A wafer aligner stands on one plate, bolted to a handler's deck. Positions are x, y in mm from the middle of the deck's thread pattern.
- Deck: flat, M4 threads at (±84.5, ±91.5) and (±80.5, ±105.5), places for two 3 mm dowels at (±81, -9). The aligner must be levelled on it.
- Table posts, 15 mm: (63.5, -110), (±63.5, 100.5). Spigots 8 x 1.8 mm.
- Slide posts, 10 mm: (-64.5, -105), (24, -93.5), (-47.5, 63.5), (24, 63.5). Spigots 7 x 1.8 mm.
- All posts have M4 threads in their feet and must return to place after service.
- Valve plate, M3 threads in its foot: (-18, -48.5), (-18, -6.5).
- M3 screws from above: panel (-48.5, -84.5), (-48.5, -16.5); circuit board (65.5, -64), (65.5, 47.5), (5.5, 47.5), (5.5, -12.5), (38.5, -23.5); earth lead (-20.5, 100.5).
- Everything else weighs about 6.4 kg; the limit is 9 kg in all.
- Room: 250 x 280 mm.
- 300 a year.

The plate has to locate seven posts, sit level on the deck and stay light. It is milled from 6061 aluminium, 178 x 237 x 10 mm. In steel it would weigh 417 cm³ x 7.85 = 3.3 kg, which with the other 6.4 kg breaks the 9 kg limit.

The thickness is used up at each table post: a 5 mm counterbore below, a 3 mm web and a 2 mm seat above. The counterbore hides a 4 mm screw head, so that it stays clear of the deck however low the levelling screws set the plate. The seats are bored or reamed to H7, because the spigots, not the screws, bring a post back to its place.

Each corner has two 4.5 mm bolt holes with an M4 levelling thread midway between them. The bolts therefore pull on both sides of the levelling screw and hardly bend the plate.

The outline leaves 1 mm outside the front post's foot. The corners are cut by 15 mm, and two 3 mm holes can take dowels.

The part in CadQuery (millimetres):

```python
"""Base. The origin lies on its underside, at (-5.5, -24.5) from the middle of the deck's thread pattern."""

import cadquery as cq

SIDES = (-1, 1)
CLEARANCE = {3: 3.4, 4: 4.5}
COUNTERBORE = {3: 6, 4: 8}
DOWEL_D = 3
SEAT_REAM_STOCK, REAM_RUN_OUT = 0.2, 0.6  # the short posts' seats are reamed, after a drill that runs on past their end
EDGE_BREAK = 0.3
FRAME_X, FRAME_Y = 5.5, 24.5  # middle of the base and of the deck's thread pattern
BASE_W, BASE_T, BASE_CORNER = 178, 10, 15
BASE_L = 237
MOUNT_X, MOUNT_Y, MOUNT_STEP = 82.5, 98.5, (-2, 7)  # levelling thread from the middle; a bolt hole one step to each side
HOST_DOWELS = [(FRAME_X + side * 81, 15.5) for side in SIDES]
LONG_POSTS = [(69, -85.5), (69, 125), (-58, 125)]
SHORT_POSTS = [(-59, -80.5), (29.5, -69), (-42, 88), (29.5, 88)]
LONG_SPIGOT_D = 8
SHORT_SPIGOT_D = 7
SPIGOT_SEAT = 2
FOOT_SINK = 5  # screw seats above the base's underside
EARTH_AT = (-15, 125)  # a screw here takes the earth lead
PANEL_SCREWS = [(-43, -60), (-43, 8)]
VALVE_PLATE_X = -12.5
VALVE_PLATE_SCREWS_Y = (-24, 18)
MAIN_BOARD_SCREWS = [(71, -39.5), (71, 72), (11, 72), (11, 12), (44, 1)]


def mount_holes(step):
    return [(FRAME_X + i * (MOUNT_X + step * MOUNT_STEP[0]), FRAME_Y + j * (MOUNT_Y + step * MOUNT_STEP[1])) for i in SIDES for j in SIDES]


underside = cq.Workplane("XY")
top = cq.Workplane("XY", origin=(0, 0, BASE_T))
valve_plate_screws = [(VALVE_PLATE_X, y) for y in VALVE_PLATE_SCREWS_Y]

base = (
    cq.Workplane("XY", origin=(FRAME_X, FRAME_Y, 0))
    .box(BASE_W, BASE_L, BASE_T, centered=(True, True, False))
    .edges("|Z")
    .chamfer(BASE_CORNER)
    .faces("|Z")
    .edges()
    .chamfer(EDGE_BREAK)
)

# Through holes
base = (
    base.copyWorkplane(top)
    .pushPoints(mount_holes(-1) + mount_holes(1))
    .hole(CLEARANCE[4])  # the host's bolts
    .copyWorkplane(top)
    .pushPoints(mount_holes(0))
    .hole(4)  # M4 levelling screws
    .copyWorkplane(top)
    .pushPoints(HOST_DOWELS)
    .hole(DOWEL_D)  # H7
    .copyWorkplane(top)
    .pushPoints(LONG_POSTS + SHORT_POSTS)
    .hole(CLEARANCE[4])
    .copyWorkplane(top)
    .pushPoints(valve_plate_screws)
    .hole(CLEARANCE[3])
    .copyWorkplane(top)
    .pushPoints([*PANEL_SCREWS, *MAIN_BOARD_SCREWS, EARTH_AT])
    .hole(3)  # M3
)

# Screw heads, sunk into the underside
base = (
    base.copyWorkplane(underside)
    .pushPoints(LONG_POSTS + SHORT_POSTS)
    .circle(COUNTERBORE[4] / 2)
    .cutBlind(FOOT_SINK)
    .copyWorkplane(underside)
    .pushPoints(valve_plate_screws)
    .circle(COUNTERBORE[3] / 2)
    .cutBlind(FOOT_SINK)
)

# Post seats
base = (
    base.copyWorkplane(top)
    .pushPoints(LONG_POSTS)
    .hole(LONG_SPIGOT_D, SPIGOT_SEAT)  # H7
    .copyWorkplane(top)
    .pushPoints(SHORT_POSTS)
    .hole(SHORT_SPIGOT_D, SPIGOT_SEAT)  # H7
    .copyWorkplane(top)
    .pushPoints(SHORT_POSTS)
    .hole(SHORT_SPIGOT_D - SEAT_REAM_STOCK, SPIGOT_SEAT + REAM_RUN_OUT)
)

result = base
```
